The cord that opens each digit of a robot hand ends in the fingertip, where a small compression spring keeps it taut. We need the end piece that passes the spring's push to the cord.

Everything lies on one axis, in a hole of 4.2 mm diameter, open at the fingertip; the cord comes in through its floor. Datum is the spring's outer end as fitted. The spring is 3.8 mm outside and 2.9 mm inside, and is 5.5 mm long at that point; it can still close by about 1.9 mm. In the shortest fingertip the hole's mouth is 4.0 mm beyond the datum, and the cord's knot must fit in there too.

The cord is 0.6 mm polyethylene braid, threaded through and knotted by hand. It normally pulls with 5 N, and with up to 90 N once the spring is closed. Five go into each hand, 250 a year.

A flange and a nose are enough. The flange has the spring's own diameter, 3.8 mm, so it covers the whole end coil and slides in the 4.2 mm hole. It is 1.2 mm thick, which leaves 2.8 mm for the knot in the shortest fingertip.

The nose, 2.7 mm across and 1.2 mm long, sits inside the coil and keeps the cord in the middle. It is shorter than the closed spring, so it never touches the bottom of the hole.

A 1 mm bore lets the 0.6 mm cord through easily and holds back its knot. Under 90 N a soft plastic piece could let the knot pull in; brass doesn't, and it turns quickly. The piece is turned and drilled nose first, then parted from rod.

A plain bore would have two sharp edges, and parting leaves a burr right under the knot, where a pull of 90 N can cut the braid. So both edges have a countersink to 1.4 mm diameter, 0.2 mm deep. The nose's is cut when the bore is drilled and the flange's after parting, and both are left smooth and free of burrs.

The part in OpenSCAD (millimetres):

```openscad
// Ferrule.

$fn = 96;
eps = 0.01;

SPRING_D = 3.8;
FERRULE_T = 1.2;
FERRULE_NOSE_D = 2.7;
FERRULE_BORE = 1;
FERRULE_SINK = 1.4;

module countersink() {
    depth = (FERRULE_SINK - FERRULE_BORE) / 2;
    translate([0, 0, FERRULE_T - depth])
        cylinder(h = depth + eps, r1 = FERRULE_BORE / 2, r2 = FERRULE_SINK / 2 + eps);
}

difference() {
    union() {
        cylinder(h = FERRULE_T, d = SPRING_D);
        translate([0, 0, -FERRULE_T])
            cylinder(h = FERRULE_T + eps, d = FERRULE_NOSE_D);
    }
    cylinder(h = 2 * FERRULE_T + 2 * eps, d = FERRULE_BORE, center = true);
    // both edges of the bore are countersunk, the flange's after parting, and left smooth for the cord
    countersink();
    mirror([0, 0, 1]) countersink();
}
```
